- Seals a cast cover against the flat side of a robot's forearm, to keep grinding dust and splashes off a belt drive.
- Datum: the wrist's pitch axis on that flat side; x points to the tool.
- The cover's edge is a 60 mm radius round the datum, then straight at y = ±60 back to x = −297, with 16 mm corners. Its flat rim is 16 mm wide.
- Eleven M4 screws: at x = −18, −100, −182 and −264 with y = ±54; at (−291, ±27); and at (54, 0).
- Inside, a reducer's flange of 79 mm diameter is centred on the datum.
- Both faces are milled. The cover comes off for belt work. Some grease about; 0 to 40 °C.
- Two per robot: 600 a year.

A flat joint between milled faces needs only a thin sheet: 1 mm NBR, which stands grease. Tightened to 2 N m, the eleven screws pull about 2.5 kN each and press the band's 12 070 mm² at 2.3 MPa, ample against dust and splashes. Between dry faces so wide and thin a band can hardly spread, and it stays over 0.95 mm thick. It is laser-cut, so the long outline needs no tool.

The outer edge lies 0.5 mm inside the cover's, so no rubber shows or gets caught. Rubber keeps its volume, and at 0.95 mm the band has spread 0.4 mm a side. Grease on the faces would let it creep out further, so they are wiped dry before the cover goes on. The band is 14.5 mm wide and lies wholly on the 16 mm rim.

The screw holes are 4.5 mm. They leave 3.2 mm of rubber outside and 6.7 mm inside, so the seal runs unbroken past every screw on the inner side. Round the datum the inner edge has a 45 mm radius and clears the reducer's flange by 5.5 mm.

CAD program (CadQuery, mm):

```python
"""Side gasket."""

import cadquery as cq

CLEARANCE = {3: 3.4, 4: 4.5, 5: 5.5, 6: 6.6, 8: 9, 10: 11, 16: 18}
GASKET_SHEET = 1
BODY_R = 60
COVER_REAR = -297
COVER_DOME_R = 47
COVER_SCREW_R = 54


COVER_SCREWS = ([(-18 - 82 * k, COVER_SCREW_R) for k in range(4)] + [(COVER_REAR + 6, s * 27) for s in (1, -1)]
                + [(-18 - 82 * k, -COVER_SCREW_R) for k in (3, 2, 1, 0)] + [(COVER_SCREW_R, 0)])


def cover_outline(inset, r):
    dome_r = BODY_R - inset
    rear = COVER_REAR + inset
    return (
        cq.Workplane("XY")
        .moveTo(0, -dome_r)
        .threePointArc((dome_r, 0), (0, dome_r))
        .lineTo(rear, dome_r)
        .lineTo(rear, -dome_r)
        .close()
        .extrude(GASKET_SHEET)
        .edges("|Z and <X")
        .fillet(r)
    )


result = (
    cover_outline(0.5, 15.5)
    .cut(cover_outline(BODY_R - COVER_DOME_R + 2, 12))
    .faces(">Z")
    .workplane(origin=(0, 0, 0))
    .pushPoints(COVER_SCREWS)
    .hole(CLEARANCE[4])
)
```
